Right half of a toy excavator's stick, which carries a grab and the water cylinder that works it. Datum: elbow axis and middle plane; x forward, y up, mm.

- Elbow: two bosses, 7.5 tapering to 7.2, meet on the middle plane. The boom's fork is 9.6 from it; behind the elbow it is hollow out to 14.3, and a stop lug can swing there. A block in the hollow, flush with the fork's inner face and 3.5 to 7.2 from the axis, must stop the stick when the block's face stands at 211° from forward.
- Drive: a 4 mm pin at (-27.5, 3.2), ending 7 from the middle, in an eye 6.4 wide.
- Grab cylinder: axis at y 13, 15 in diameter, x 20.8 to 49.5, its cap up to 51.5 and 19 in diameter, 20 across the snap loops at its sides, which stay above y 7. Its rod, 4.4 × 4.8, runs forward through the neck. Tab 5 × 2.6 at x 25, ending 9.8 from the middle.
- Grab: neck 13.6 on the same axis, turning by hand. Tabs 17 across pull forward at x 80.9; a rubber ring presses at 83.4.
- Left half: 2 mm pegs at (19, 1.2) and (60, 6.6), screws 2.3 × 8 at (-20, 14.5) and (73.5, 20.3).
- Worst load: 80 N between cylinder tab and neck, shared by both halves.
- A 3 mm hose comes along the top and down to the cylinder's nipple, which stands back to x 14 at y 16.6.

The cylinder is fatter than a slim stick, so the top is cut away between x 33 and 53 and the cylinder lies in the notch. That leaves only a low wall to carry the pull between its tab and the neck.

This half takes 40 N, about 10 mm above the wall's middle. The side is 1.5 mm thick, so I add a 2 mm rib inside, hollowed for the cap. Bending then gives about 15 MPa. The notch's front corner, rounded to 1.2 mm, sees a good deal more and needs a test.

A blind socket holds the cylinder's tab. The round front end closes on the neck with a wall 2.4 mm thick and a 13.8 mm hole: the neck's tabs pull on its inner face and the rubber ring rubs on the outer one.

The elbow's eye, a stop lug, a hollow lug for the drive pin and half a hose clip are moulded on. As an ABS half shell it leaves a two-part injection mould without slides; the clip's lips, 0.2 mm high, have to spring off the steel. The front screw's boss and the bar across the stick's end taper outward on the outside. If they did so inside too, both would catch on the steel there, by 0.05 to 0.08 mm. So inside, the boss tapers toward the seam, by 0.6° a side, and the bar stops within the end wall, whose inner face tapers the same way by 1°.

CAD program (FreeCAD, mm):

```python
"""Stick right."""

import math
import FreeCAD as App
import Part
from FreeCAD import Vector

DRAFT, RIM_DRAFT, ROUND_DRAFT = 0.6, 1, 1.5
WALL = 1.5
PLAY = 0.2  # across every pivot and loose seat
PEG, PEG_L = 2.0, 3
PEG_BOSS = 2.2  # wider than the peg
PILOT, SCREW_BOSS = 1.8, 5.0
MASTER_BORE = 13
BARREL_WALL = 1
CAP_FRONT = 2
CAP_WALL = 2
TRUNNION = 4
EYE_W = 6.4
GRAB_BOTTOM = 22.5
GRAB_L = 27
ARM_IN, ARM_OUT, PIVOT = 7.6, 9.1, 7.4
CLIP_POST, CLIP_FLOOR, CLIP_GAP, CLIP_WING = 1.2, 0.3, 3.2, 1.4
STICK_STOP = (4.3, 7.2, 211, 41)
STICK_TOP, WRIST_Y, TAIL, TAIL_R, TAIL_OUT = 21, 13, (-27.5, 3.2), 6.3, 12.2
NOTCH_END = (53, 7, 1.2)  # the front corner of the notch for the grab cylinder
STICK = [(-25.7, STICK_TOP, 1), (-28, 8), (-24, 3), (-17, 4.5, 4), (-8.3, -1), (-8.3, -8.3, 7), (8.3, -8.3, 7), (9.5, -2), (14.5, -4.5, 2), (67, 2.6), (67, STICK_TOP), (53.5, STICK_TOP), NOTCH_END, (33, 7, 3), (30.5, STICK_TOP)]
NOTCH_RIB, NOTCH_RIB_T = [(29, -1.7), (56.5, 2), (56.5, 14), (53.25, 14), NOTCH_END, (32, 7)], 2
STICK_HORN = [(65.3, 17), (68.2, 17), (67.9, 23.4, 0.8), (65.5, 23.4, 0.8)]  # the bar across the stick's end
WRIST_X0, WRIST_X1, WRIST_R, WRIST_RING, END_WALL = 66, 83.4, 10.3, 11.5, 2.4
STICK_SCREWS, STICK_PEGS, STICK_CLIP = [(-20, 14.5), (73.5, 20.3)], [(19, 1.2), (60, 6.6)], ((-18, STICK_TOP), (7, 5.4))
GRAB_LUG, GRAB_LUG_R, GRAB_LUG_OUT = (23.5, 18.4), 6.2, 12.6
GRAB_TAB_X, GRAB_TAB, GRAB_TAB_END = 25, (5, 2.6), 9.8
NECK = 13.6
X, Z = Vector(1, 0, 0), Vector(0, 0, 1)


def outline(points, z=0):
    """A wire through corners (x, y) or (x, y, radius)."""
    corners, edges, ends = [Vector(p[0], p[1], z) for p in points], [], []
    for k, (p, at) in enumerate(zip(points, corners)):
        if len(p) > 2:
            back, on = (corners[k - 1] - at).normalize(), (corners[(k + 1) % len(points)] - at).normalize()
            half = back.getAngle(on) / 2
            leg = p[2] / math.tan(half)
            ends.append((at + back * leg, at + (back + on).normalize() * (p[2] / math.sin(half) - p[2]), at + on * leg))
        else:
            ends.append((at, None, at))
    for before, (start, middle, end) in zip([ends[-1]] + ends, ends):
        edges.append(Part.LineSegment(before[2], start).toShape())
        if middle is not None:
            edges.append(Part.Arc(start, middle, end).toShape())
    return Part.Wire(edges)


def rect(x0, y0, x1, y1, r=0):
    return [(x, y, r) if r else (x, y) for x, y in ((x0, y0), (x1, y0), (x1, y1), (x0, y1))]


def patch(at, w, h, r=0):
    return rect(at[0] - w / 2, at[1] - h / 2, at[0] + w / 2, at[1] + h / 2, r)


def inset(points, by):
    """Counterclockwise corners moved inward, with their arcs kept concentric."""
    moved = []
    for k, p in enumerate(points):
        before, after = points[k - 1], points[(k + 1) % len(points)]
        come = Vector(p[0] - before[0], p[1] - before[1], 0).normalize()
        go = Vector(after[0] - p[0], after[1] - p[1], 0).normalize()
        scale = by / (1 + come.dot(go))
        corner = (p[0] - (come.y + go.y) * scale, p[1] + (come.x + go.x) * scale)
        if len(p) > 2:
            r = p[2] - math.copysign(by, come.cross(go).z)
            if r > 0:
                corner += (r,)
        moved.append(corner)
    return moved


def narrowing(height, taper):
    """What is higher than 3 gets the usual draft."""
    if taper is None:
        taper = DRAFT if height > 3 else 0
    return height * math.tan(math.radians(taper))


def prism(points, z0, z1, taper=None):
    """An outline extruded from z0 to z1, narrowing on the way."""
    by = narrowing(abs(z1 - z0), taper)
    if by:
        return Part.makeLoft([outline(points, z0), outline(inset(points, by), z1)], True, True)
    return Part.Face(outline(points, z0)).extrude(Vector(0, 0, z1 - z0))


def disc(at, d, z0, z1, taper=None):
    """A cylinder from z0 to z1, or a cone that narrows on the way."""
    height, foot, axis = abs(z1 - z0), Vector(at[0], at[1], z0), Vector(0, 0, math.copysign(1, z1 - z0))
    by = narrowing(height, taper)
    if by:
        return Part.makeCone(d / 2, d / 2 - by, height, foot, axis)
    return Part.makeCylinder(d / 2, height, foot, axis)


def oblong(a, b, d, z0, z1):
    a, b = Vector(a[0], a[1], z0), Vector(b[0], b[1], z0)
    end = (b - a).normalize() * (d / 2)
    side = Vector(-end.y, end.x, 0)
    wire = Part.Wire([
        Part.LineSegment(a - side, b - side).toShape(),
        Part.Arc(b - side, b + end, b + side).toShape(),
        Part.LineSegment(b + side, a + side).toShape(),
        Part.Arc(a + side, a - end, a - side).toShape(),
    ])
    return Part.Face(wire).extrude(Vector(0, 0, z1 - z0))


def rim(points, root, tip, wall=WALL, taper=None):
    """A wall along the sketch's edge, drafted on both faces from its root."""
    return prism(points, root, tip, taper).cut(prism(inset(points, wall - 0.1), tip, root, taper))


def pegged(part, places, root, d=PEG):
    """Bosses from a half shell's plate to its seam, with the holes for pegs."""
    part = part.fuse([disc(at, d + PEG_BOSS, root, 0) for at in places]).removeSplitter()
    part = part.cut([disc(at, d, 0, PEG_L, 0) for at in places])
    return part.cut([disc(at, d, PEG_L, root - 0.3, RIM_DRAFT) for at in places])


def screwed(part, at, root):
    """A screw boss from a half shell's plate to its seam, with a pilot."""
    part = part.fuse(disc(at, SCREW_BOSS, root, 0)).removeSplitter()
    return part.cut(disc(at, PILOT + 0.1, 0, root - 0.3))


def plate(points, inner, outer):
    """A half shell's side, with a bevelled edge."""
    return prism(points, inner, outer - 0.7).fuse(prism(points, outer - 0.7, outer, 45))


def lug(part, at, r, inner, outer):
    """A hollow round lug with a blind seat for a trunnion."""
    part = part.fuse(disc(at, 2 * r, ARM_IN, outer - 0.7, ROUND_DRAFT)).removeSplitter()
    part = part.fuse(disc(at, 2 * r - 0.5, outer - 0.7, outer, 40)).removeSplitter()
    part = part.cut(disc(at, 2 * r - 3, ARM_IN, outer - WALL, ROUND_DRAFT))
    part = part.fuse(disc(at, TRUNNION + 2.8, outer - WALL, inner, ROUND_DRAFT)).removeSplitter()
    part = part.cut(disc(at, TRUNNION + PLAY + 0.1, inner, outer - WALL - 0.3))
    return part.cut(prism(patch(at, 0.9, 2 * r - 3), outer, outer - 0.3).rotated(Vector(at[0], at[1], 0), Z, 35))


def clip_room(at, size):
    """The room under and beside one round-cornered wing of a hose clip; two lips keep the hose in."""
    (length, reach), low, high = size, CLIP_FLOOR, CLIP_FLOOR + CLIP_GAP
    lips = CLIP_POST + CLIP_GAP
    section = [(low, CLIP_POST), (low, lips - 0.7), (low + 0.2, lips), (low - 0.1, ARM_IN), (high + 2, ARM_IN), (high + 2, reach), (high + 0.1, reach), (high - 0.2, lips), (high, lips - 0.7), (high, CLIP_POST)]
    x0, width = -length / 2 - 0.3, length + 0.6
    room = Part.Face(Part.makePolygon([Vector(x0, y, z) for y, z in section + section[:1]])).extrude(Vector(width, 0, 0))
    wing = prism(patch((0, 0), length + 0.1, 2 * reach + 0.1, min(2, reach - lips)), low, high + 3, 0).rotated(Vector(), X, -90)
    corners = Part.makeBox(width, high + 1 - low, reach + 0.5 - lips, Vector(x0, low + 1, lips)).cut(wing)
    return room.fuse(corners).translated(Vector(at[0], at[1], 0))


def hose_clip(part, at, size):
    """Half of a T-shaped clip, whose post stands at the seam."""
    x, y = at
    post = prism(rect(x - size[0] / 2, y - 2, x + size[0] / 2, y + CLIP_FLOOR + CLIP_GAP + CLIP_WING), ARM_IN, 0)
    return part.fuse(post).removeSplitter().cut(clip_room(at, size))


def pivot_eye(part, stop):
    r0, r1, angle, span = stop
    part = part.fuse(disc((0, 0), PIVOT + 3.2, ARM_IN, 0, ROUND_DRAFT)).removeSplitter()
    part = part.cut(disc((0, 0), PIVOT + PLAY + 0.16, 0, ARM_IN))
    part = part.cut(disc((0, 0), PIVOT + PLAY + 0.2, ARM_IN, ARM_OUT))
    foot = Vector(0, 0, ARM_OUT)
    sector = Part.makeCylinder(r1, 2.8, foot, Z, span).cut(Part.makeCylinder(r0, 2.8, foot))
    return part.fuse(sector.rotated(Vector(), Z, angle)).removeSplitter()


def wrist(points):
    return Part.Face(outline(points)).revolve(Vector(), X, 180).translated(Vector(0, WRIST_Y, 0))


bore = WRIST_R - WALL
ring, neck = WRIST_X1 - END_WALL, (NECK + PLAY) / 2

stick = plate(STICK, ARM_IN, ARM_OUT)
stick = stick.fuse(rim(STICK, ARM_IN, 0, taper=RIM_DRAFT)).removeSplitter()
# openings for the rod's eye, the grab cylinder with its hose, and its rod
stick = stick.cut([disc(TAIL, 16, 0, ARM_IN), prism(rect(-4, 8, 56, STICK_TOP + 2), 0, ARM_IN), prism(rect(30, 5, 56, 9), 0, ARM_IN)])
stick = lug(stick, TAIL, TAIL_R, EYE_W / 2 + 0.2, TAIL_OUT)

# a rib inside carries the grab's load past the notch's corner; it is hollowed for the cylinder's cap
cap_r, cap_end = MASTER_BORE / 2 + BARREL_WALL + CAP_WALL + PLAY, GRAB_BOTTOM + GRAB_L + CAP_FRONT + 0.5
cap_room = wrist([(GRAB_BOTTOM, 0), (GRAB_BOTTOM, cap_r), (cap_end, cap_r, 0.7), (cap_end, 0)])
stick = stick.fuse(prism(NOTCH_RIB, ARM_IN, ARM_IN - NOTCH_RIB_T).cut(cap_room)).removeSplitter()

# lug and socket that hold the grab cylinder's tab
socket = patch((GRAB_TAB_X, WRIST_Y), GRAB_TAB[0] + 3.4, GRAB_TAB[1] + 3.4, 2)
stick = stick.fuse(disc(GRAB_LUG, 2 * GRAB_LUG_R, ARM_IN, GRAB_LUG_OUT - 0.7, ROUND_DRAFT)).removeSplitter()
stick = stick.fuse(disc(GRAB_LUG, 2 * GRAB_LUG_R - 0.5, GRAB_LUG_OUT - 0.7, GRAB_LUG_OUT, 40)).removeSplitter()
stick = stick.fuse(prism(socket, ARM_OUT, GRAB_TAB_END + 1.4, 10)).removeSplitter()
stick = stick.cut(prism(patch((GRAB_TAB_X, WRIST_Y), GRAB_TAB[0] + PLAY, GRAB_TAB[1] + PLAY), ARM_IN, GRAB_TAB_END + 0.1))
stick = stick.cut(prism(patch((GRAB_LUG[0], GRAB_LUG[1] + 0.8), 8, 6.4, 2.6), ARM_IN, GRAB_LUG_OUT - WALL, ROUND_DRAFT))

# round end that shuts on the grab's neck
stick = stick.fuse(wrist([(WRIST_X0 - 0.4, 0), (WRIST_X0 + 0.2, WRIST_RING), (WRIST_X0 + 2.4, WRIST_RING), (WRIST_X0 + 3.4, WRIST_R), (ring - 2, WRIST_R), (WRIST_X1 - 0.2, WRIST_RING - 0.3), (WRIST_X1, neck), (WRIST_X1, 0)])).removeSplitter()
stick = stick.fuse(prism(rect(WRIST_X0 + 1, WRIST_Y + 6, ring, WRIST_Y + WRIST_RING - 0.2), 0, 5.5)).removeSplitter()
# the front screw's boss and the bar taper outward, so neither may show inside: the bore below trims the boss, and the bar is kept out of the shell's room
stick = stick.fuse(disc(STICK_SCREWS[1], SCREW_BOSS, 0, 8)).removeSplitter()
shell_room = prism(rect(WRIST_X0 - 2, WRIST_Y, WRIST_X0 - 0.3, STICK_TOP - WALL + 0.2), -1, ARM_IN + 0.3, 0)
stick = stick.fuse(prism(STICK_HORN, 0, ARM_OUT + 0.2).cut(shell_room)).removeSplitter()
stick = stick.cut(wrist([(WRIST_X0 - 2, 0), (WRIST_X0 - 2, 4), (WRIST_X0 + WALL, 4), (WRIST_X0 + WALL + 0.25, bore), (ring - 0.1, bore), (ring, neck), (WRIST_X1, neck), (WRIST_X1, 0)]))

stick = pivot_eye(stick, STICK_STOP)
stick = screwed(stick, STICK_SCREWS[0], ARM_IN)
boss_room = wrist([(WRIST_X0, 0), (WRIST_X0, WRIST_R - 0.3), (ring, WRIST_R - 0.3), (ring, 0)])
stick = stick.fuse(disc(STICK_SCREWS[1], SCREW_BOSS, 9, 0).common(boss_room)).removeSplitter()
stick = stick.cut(disc(STICK_SCREWS[1], PILOT + 0.1, 0, 6.3))
stick = pegged(stick, STICK_PEGS, ARM_IN)

# grooves
grooves = [((-14, 17.5), (14, 17.5), 0.9), ((-2, 12.4), (24, 5), 0.9), ((30, 2), (52, 4.6), 1.2), ((57, 16.5), (63, 16.5), 0.8)]
stick = stick.cut([oblong(a, b, d, ARM_OUT, ARM_OUT - 0.3) for a, b, d in grooves])
stick = hose_clip(stick, *STICK_CLIP)

result = stick.removeSplitter()
Part.show(result)
```
